Chips carried round by a turning shaft must not get under the rollers of a lathe steady rest. An adjustable scraper on the hood of each arm roller keeps them out on the side away from the arm's pivot.

- The roller is 180 mm in diameter and 115 mm wide.
- The hood has a flat seat 108 mm from the roller's axis, between side walls 126 mm apart. Datum: the point of the seat nearest that axis. The seat runs from 50 mm behind it to 35 mm ahead, toward the shaft. Its two M6 threads are level with the datum, 45 mm to each side of the middle.
- The front edge must be settable 0.2 mm clear of the shaft. That puts it 44 mm ahead of the datum for a 350 mm shaft, 59 mm for a 770 mm one and 60.4 mm for an 800 mm one, the largest that the rest holds.
- It may never reach beyond 62 mm, or an 800 mm shaft won't pass between the two open arms.
- Shaft surface: up to 600 m/min, finish-turned, flooded with coolant. An accidental touch must not score it.
- 20 a year.

Acetal is softer than the steel shaft, so a touch wears the scraper and not the turned band, and coolant doesn't harm it. A flat 6 mm sheet is enough, laser-cut with no tooling.

The edge has to move between 44 and 60.4 mm. Two slots give 18 mm of travel, from 43 to 61 mm, so full reach stays inside the 62 mm limit. A reach of 59 mm would be 1.4 mm short for an 800 mm shaft, where it would leave a gap of 1.6 mm instead of 0.2 mm. The slots are 6.6 mm wide for M6 screws and stand 90 mm apart, which keeps the edge square while it is set.

The 125 mm width covers the roller with 5 mm over at each end and slides between the seat's walls with 0.5 mm a side. At full reach the edge overhangs the seat by 26 mm. The sheet also runs 38 mm back from the screws, so a chip that lifts the edge presses this tail onto the seat.

The model, in FreeCAD:

```python
"""Scraper."""

import FreeCAD as App
import Part
from FreeCAD import Vector

Z = Vector(0, 0, 1)
SIDES = (1, -1)
FORK = 125
SCRAPER_T, SCRAPER_BACK, SCRAPER_OUT, SCRAPER_SET, SCRAPER_Z = 6, 38, 61, 18, 45
SCRAPER_HOLE_D = 6.6


def slot(x1, x2, y, d, depth):
    """A slot along x, with its end centres at x1 and x2."""
    r = d / 2
    edges = [
        Part.LineSegment(Vector(x1, y - r, 0), Vector(x2, y - r, 0)),
        Part.Arc(Vector(x2, y - r, 0), Vector(x2 + r, y, 0), Vector(x2, y + r, 0)),
        Part.LineSegment(Vector(x2, y + r, 0), Vector(x1, y + r, 0)),
        Part.Arc(Vector(x1, y + r, 0), Vector(x1 - r, y, 0), Vector(x1, y - r, 0)),
    ]
    return Part.Face(Part.Wire([e.toShape() for e in edges])).extrude(Z * depth)


scraper = Part.makeBox(SCRAPER_OUT + SCRAPER_BACK, FORK, SCRAPER_T, Vector(-SCRAPER_BACK, -FORK / 2, 0))
corners = [e for e in scraper.Edges if abs(e.CenterOfMass.z - SCRAPER_T / 2) < 1e-6]
scraper = scraper.makeFillet(1, corners)
for s in SIDES:  # 0.6 mm short of fully out for work of 800 mm, 1 mm short of fully in for 350
    scraper = scraper.cut(slot(0, SCRAPER_SET, s * SCRAPER_Z, SCRAPER_HOLE_D, SCRAPER_T))

result = scraper
Part.show(result)
```
